- Leads a 35 kg battery into a drone's bay, and stops it at the bottom of its travel.
- Datum: the face of a frame beam, x toward the battery, z from the beam's middle. M5 threads in the beam at z = ±35. The beam with the plate on it reaches up to z = 68.3.
- The battery's end is at x = 12.95. It has an upright channel 60 mm wide, whose floor is at x = 18.95.
- When seated, the lid's edge rests at z = 94, between x = 8 and 11. It brings up to 550 N.
- A bought latch plunger, M12 x 1.5 with a 24 mm body, must point at the battery at y = 18, z = 81.5.
- Slides dry, outdoors, several times a day.
- 400 a year.

Acetal slides dry on aluminium and doesn't score it. The shape is a stepped block, so it is milled from plate.

It is 59 mm wide, which gives the channel 0.5 mm of play on each side, and stands 17.75 mm off the beam, 1.2 mm short of the channel's floor. From z = -55 to 94 it guides over 149 mm, enough to keep a pack upright. Chamfered front edges and rounded corners help it find the channel.

The flat top at z = 94 is the stop. It carries 550 N on a strip about 51 x 3 mm, or 3.6 MPa.

The plunger's body is longer than the guide is thick. Above z = 70, clear of the plate on the beam, the head therefore reaches back 6.25 mm over it and gives the body its full 24 mm. The two M5 heads lie in 11 mm counterbores, deep below the sliding face, on 7 mm of material.

CAD program (CadQuery, mm):

```python
"""Narrow guide."""

import cadquery as cq

BEAM_H = 127
CLEARANCE = {3: 3.4, 4: 4.5, 5: 5.5, 6: 6.6, 8: 9}
CHANNELS = {-1: 60, 1: 80}
LID_Z = (94, 179)
GUIDE_T, GUIDE_PLAY, GUIDE_Z, GUIDE_SCREWS, GUIDE_SEAT, LATCH = 17.75, 0.5, -55, 35, 7, (-18, 81.5)
LATCH_L = 24
GUIDE_HEAD_Z = 70
SIDES = (-1, 1)

channel = CHANNELS[-1]

face, half = cq.Workplane("YZ", origin=(GUIDE_T, 0, 0)), channel / 2 - GUIDE_PLAY
rail = (
    face.center(0, (GUIDE_Z + LID_Z[0]) / 2)
    .rect(2 * half, LID_Z[0] - GUIDE_Z)
    .extrude(-LATCH_L)
    .edges("|X")
    .fillet(4)
)
rail = rail.cut(
    cq.Workplane(origin=(-LATCH_L, 0, GUIDE_HEAD_Z - 2 * BEAM_H))
    .box(LATCH_L, 2 * channel, 2 * BEAM_H, centered=(False, True, False))
)
rail = rail.faces(">X").edges().chamfer(1)
rail = (
    rail.copyWorkplane(face)
    .pushPoints([(0, s * GUIDE_SCREWS) for s in SIDES])
    .cboreHole(CLEARANCE[5], 11, GUIDE_T - GUIDE_SEAT)
)
rail = (
    rail.copyWorkplane(face)
    .pushPoints([(-LATCH[0], LATCH[1])])
    .hole(12)
)

result = rail
```
